A field of copper fins, 39 mm long in x and 56.9 mm wide in y, cools a processor; the part wanted here closes the tops of the channels, so that liquid enters at both ends of the fins and leaves only along the middle. Above it is a fixed partition with 1.2 mm wide beads, whose crests lie 2.3 mm above the fin tips, give or take 0.5 mm. From the centre of the field, one bead forms a closed frame of 18.4 x 56.9 mm outside, and two straight ones, 48 mm long, run at x ±16. Four 4.4 mm studs stand at (±20.2, ±22); they end level with the crests, and the 4.2 mm heads of their screws reach 1.8 mm further down. It lies in water with glycol at up to about 60 °C, and 3,000 are needed a year.

The gap varies by more than a rigid roof could follow, so the part is soft: EPDM of 40 Shore A, which suits water and glycol. A 3 mm sheet under crests at 2.3 mm is pressed in by 0.7 mm, and 0.2 mm of that remains at the widest gap. Ordinary 3 mm sheet may be 0.3 mm thin, which would leave the beads 0.1 mm clear of it there, so the sheet is gauged before cutting and used only from 2.9 mm up: that keeps 0.1 mm of squeeze. Only the beads press, and the rubber bulges between them.

A steel-rule die cuts outline and slot in one stroke, so the pad is flat with one thickness. The slot is 4 mm wide and 54.4 mm long, inside the closed bead. At 39 x 61 mm the pad covers the whole fin length and runs about 2 mm past the outer fins, which leaves webs of 3.3 mm at the slot's ends.

Notches locate it round the screws' heads with 0.3 mm of play, and clear the studs by 0.2 mm. They are symmetrical, so it can't be fitted the wrong way round.

The part in OpenSCAD (millimetres):

```openscad
// Jet pad. Roofs the fins, which are fed at both ends and drained by its slot. It fits either way round, between the partition's studs.

$fn = 96;

FIN_T = 0.15;
FIN_PITCH = 0.3;
FIN_L = 39;
FINS = 190;
FIN_SPAN = (FINS - 1) * FIN_PITCH + FIN_T;
PAD_L = 61;
PAD_T = 3;
PAD_PLAY = 0.2;
JET_W = 4;
BEAD_W = 1.2;
TROUGH_L = FIN_SPAN - 2 * BEAD_W;  // inside length of the closed bead, whose ends lie over the outermost fins
STUD_X = 20.2;
STUD_Y = 22;
STUD_D = 4.4;
PARTITION_SCREWS = [for (j = [-1, 1], i = [-1, 1]) [i * STUD_X, j * STUD_Y]];

module rounded_rect(w, l, r) {
    offset(r = r)
        square([w - 2 * r, l - 2 * r], center = true);
}

module jet() {
    rounded_rect(JET_W, TROUGH_L, 1);
}

module studs() {
    for (p = PARTITION_SCREWS)
        translate(p)
            circle(r = STUD_D / 2 + PAD_PLAY);
}

module pad() {
    linear_extrude(height = PAD_T)
        difference() {
            rounded_rect(FIN_L, PAD_L, 1);
            jet();
            studs();
        }
}

pad();
```
